Each driving chain on the cart needs a tray beneath it, to keep fingers and floor dirt out and catch grease.

Datum: the driving axle's centre, x forward, z up. The chain runs round a wheel there, 79 mm pitch radius, and a pinion of 40 mm at x -283, z 50. The pinion slides 8 mm either way for tension. Chain plates stand 8 mm outside the pitch line. The floor is at z -152; keep 45 mm above it.

Across the cart, the chassis side closes the space 51.5 mm outboard of the chain's middle, and bolt heads reach 47.5 inboard. A separate flat wall will close the inboard side. Fix it to M6 threads under a shelf at x -359, z 112, and to a plate whose rear face is x 149, through 8 mm holes at z 13. Each pair straddles by 20 mm a line 0.5 mm inboard of the chain's middle. It comes off downward.

The tray only has to follow the chain and keep clear of it, so it is one laser-cut strip of 2 mm S235 with five bends. It drops behind the pinion, slopes down under the lower run, goes flat below the wheel, and rises to the front plate.

I leave about 12 mm between sheet and chain plates behind the pinion and along the slope; with the pinion slid fully back, 4 remain behind it. The lowest part is 52 mm above the floor.

The strip is 102 mm wide, 1 mm short of the chassis side and past the bolt heads inboard. The rear tab has two 8 mm holes, loose on M6 because the chassis is welded. The front tab carries two pressed-in M6 nuts, since nobody can hold a nut behind the plate. Powder coat follows once the side wall is welded on.

CAD program (build123d, mm):

```python
"""Chain guard.

x runs forward from the cart's middle, y up from the floor, and z across the cart from the strip's middle.
The driving axle's centre, the brief's datum, is at x 875, y 152.4.
"""

import math
from functools import cache
from build123d import *

SHEET_T, SHEET_BEND = 2, 2  # thickness and inside bend radius
TYRE_D = 304.8
AXLE_Z = TYRE_D / 2
PITCH = 19.05
PINION_TEETH = 13
WHEEL_TEETH = 26
DRIVE_LINKS = 50


def pitch_radius(teeth):
    return PITCH / 2 / math.sin(math.pi / teeth)


def chain_centres(teeth, links):
    """The distance from a pinion to its wheel at which a chain of so many links is taut."""
    centres = links * PITCH / 3
    for _ in range(20):
        lean = math.asin((pitch_radius(teeth) - pitch_radius(PINION_TEETH)) / centres)
        centres = (links - PINION_TEETH * (0.5 - lean / math.pi) - teeth * (0.5 + lean / math.pi)) * PITCH / 2 / math.cos(lean)
    return centres


CHAIN_TILT = 10
TRANS_Z = AXLE_Z + chain_centres(WHEEL_TEETH, DRIVE_LINKS) * math.sin(math.radians(CHAIN_TILT))
FOOT_H = 62
FRONT_X, FRONT_Z = 1024, (125, 290)
SHELF_Z = TRANS_Z + FOOT_H
GUARD_W = 102
GUARD_SCREW_Y = 20
GUARD_REAR_X = 516
GUARD_FRONT_Z = 165
GUARD_HOLE = 8
CLINCH = {4: (5.4, 7.9, 2), 5: (6.4, 8.7, 2), 6: (8.7, 11, 4)}  # shank, body, height


def outline(points):
    """A polygon through (x, y) points; a third number rounds that corner."""
    with BuildSketch() as sketch:
        Polygon(*[p[:2] for p in points], align=None)
        for x, y, radius in [p for p in points if len(p) == 3]:
            fillet(sketch.vertices().sort_by_distance((x, y, 0))[0], radius)
    return sketch.sketch


def bent_section(points, t, radius):
    """Sheet of thickness t to the left of a line of points, bent with that inside radius at each corner."""
    line = [Vector(*p) for p in points]
    left = [Vector(0, 0, 1).cross(b - a).normalized() for a, b in zip(line, line[1:])]
    one, other = [points[0]], [tuple(line[0] + left[0] * t)[:2]]
    for corner, a, b in zip(line[1:], left, left[1:]):
        turns_left = a.cross(b).Z > 0
        mitre = corner + (a + b) * (t / (1 + a.dot(b)))
        one.append((corner.X, corner.Y, radius + t * turns_left))
        other.append((mitre.X, mitre.Y, radius + t * (not turns_left)))
    return outline([*one, points[-1], tuple(line[-1] + left[-1] * t)[:2], *other[::-1]])


def holes(diameter, points, plane=Plane.XY, depth=None):
    """Drills the piece being built at points of a plane."""
    with Locations(*[plane.location * Pos(*p) for p in points]):
        Hole(diameter / 2, depth)


GUARD_LINE = [(GUARD_REAR_X - 10, SHELF_Z - SHEET_T), (530, SHELF_Z - SHEET_T), (530, 157), (858, 52), (935, 52), (FRONT_X, FRONT_Z[0]), (FRONT_X, GUARD_FRONT_Z + 15)]


@cache
def make_chain_guard():
    with BuildPart() as guard:
        extrude(bent_section(GUARD_LINE, SHEET_T, SHEET_BEND), GUARD_W / 2, both=True)
        across = [(0, k * GUARD_SCREW_Y) for k in (-1, 1)]
        holes(GUARD_HOLE, across, Plane((GUARD_REAR_X, SHELF_Z, 0), (1, 0, 0), (0, 1, 0)), 2 * SHEET_T)
        holes(CLINCH[6][0], across, Plane((FRONT_X, GUARD_FRONT_Z, 0), (0, 1, 0), (1, 0, 0)), 2 * SHEET_T)
    return guard.part


result = make_chain_guard()
```
